One end of a hollow platform needs an upright rib between its deep middle and its shallow rim.

- Along the rib's line, a post of 152.4 mm diameter stands at 0 and one of 95.25 mm at 565 mm. The rib fills the space between them and joins them.
- Above it lies the top plate, with its underside 47.6 mm below the platform's face.
- Two thin floor plates meet under the rib. Their common line falls from 137 mm below the face at the rim post's axis to 342 mm at the other post's axis. One bead must join both plates and the rib, from outside.
- Load: a quarter of the payload at this end, 20 kN up or down in the rib's plane.
- The cells on either side have no vents of their own, and air must escape while the last seams are welded. The next rib on each side has holes too, and the cell beyond it has a 10 mm vent in the platform's outer wall.
- The platform is weldable aluminium, and its mass matters.
- 12 a year.

The rib is a flat trapezoid, cut by laser from 9.53 mm aluminium 6061-T6, the platform's own kind of metal. It is 441 mm long, 270 mm deep at the large post and 110 mm at the small one.

The lower edge runs 3 mm below the line where the floor plates meet. It stands slightly proud between them, so one bead laid from outside catches all three.

Two round holes, 90 and 60 mm, lie at 30% and 70% of the length, midway up. They connect the cells on both sides, so air can pass on while the box is closed, and they take out about a tenth of the weight. Each is sized to the depth at its place.

The weakest section is at the smaller hole, where 98 mm of depth remains. There 20 kN gives 20,000 / (98 x 9.53) = 21 MPa of shear, which 6061 bears even where welding has softened it.

The model, in build123d:

```python
"""Nose web, the rib, drawn lying flat: x runs from the large post's axis toward the rim, y up from the platform's face, z through the plate."""

import math
from typing import NamedTuple
from build123d import *

THIRDS = (0, 120, 240)
TOP_T = 47.625
PLATE_T, SKIRT_Z, SEAM_RISE = 9.53, -140, 3  # plate thickness
POST_X = 985
POST_Y = 778
SIDE_POST_X = -220
POST_D = 95.25
KEEL_R = 420
KEEL_Z = -342
KEEL_POST_D = 152.4
BOSS_R = 810
BOSS_D = 438.15
BOSS_GAP = 1.5
BELLY_AT_BOSS = -100


def polar(r, angle, z=0):
    return Vector(r * math.cos(math.radians(angle)), r * math.sin(math.radians(angle)), z)


def plan(v):
    return Vector(v.X, v.Y, 0)


def handed(v, side):
    """The point or direction on the side +1, or its mirror image in y on the side -1."""
    v = Vector(v)
    return Vector(v.X, side * v.Y, v.Z)


class Node(NamedTuple):
    """A post or boss where plates meet: the belly's point on its axis, and its radius."""
    at: Vector
    r: float

    def on(self, side, turn=0):
        return Node(handed(self.at, side).rotate(Axis.Z, turn), self.r)


DRUM_R = BOSS_D / 2 + BOSS_GAP + PLATE_T
NOSE, FRONT, SIDE, REAR = (Node(Vector(x, y, SKIRT_Z + SEAM_RISE), POST_D / 2) for x, y in ((POST_X, 0), (POST_X, -POST_Y), (SIDE_POST_X, -POST_Y), (-POST_X, -POST_Y)))
SIDE_BOSS, REAR_BOSS = (Node(polar(BOSS_R, angle, BELLY_AT_BOSS), DRUM_R) for angle in (300, 180))
KEEL_FRONT, KEEL_SIDE = (Node(polar(KEEL_R, angle, KEEL_Z), KEEL_POST_D / 2) for angle in (0, 240))
KEEL_EDGE = Node((KEEL_FRONT.at + KEEL_SIDE.at) / 2, PLATE_T / 2)
BOTH_SIDES, ALL_ROUND = [(1, 0), (-1, 0)], [(1, turn) for turn in THIRDS]
SIX_TIMES = [(side, turn) for turn in THIRDS for side in (1, -1)]
WEBS = {"Nose web": ((KEEL_FRONT, NOSE), [(1, 0)]), "Front web": ((KEEL_FRONT, FRONT), BOTH_SIDES), "Side web": ((KEEL_SIDE, SIDE), BOTH_SIDES),
        "Rear web": ((KEEL_SIDE, REAR), BOTH_SIDES), "Boss web": ((KEEL_FRONT, SIDE_BOSS), SIX_TIMES), "Keel web": ((KEEL_FRONT, KEEL_SIDE), ALL_ROUND),
        "Radial web": ((KEEL_EDGE, SIDE_BOSS), ALL_ROUND)}
name = "Nose web"

a, b = WEBS[name][0]
span = plan(b.at - a.at).length
near, far = a.r, span - b.r

def belly(x):
    return a.at.Z + (b.at.Z - a.at.Z) * x / span - SEAM_RISE

with BuildPart() as part:
    with BuildSketch():
        Polygon((near, -TOP_T), (near, belly(near)), (far, belly(far)), (far, -TOP_T), align=None)
        for share in (0.3, 0.7):
            x = near + share * (far - near)
            with Locations((x, (belly(x) - TOP_T) / 2)):
                Circle(round((-belly(x) - TOP_T) / 25) * 5, mode=Mode.SUBTRACT)
    extrude(amount=PLATE_T)

result = part.part
```
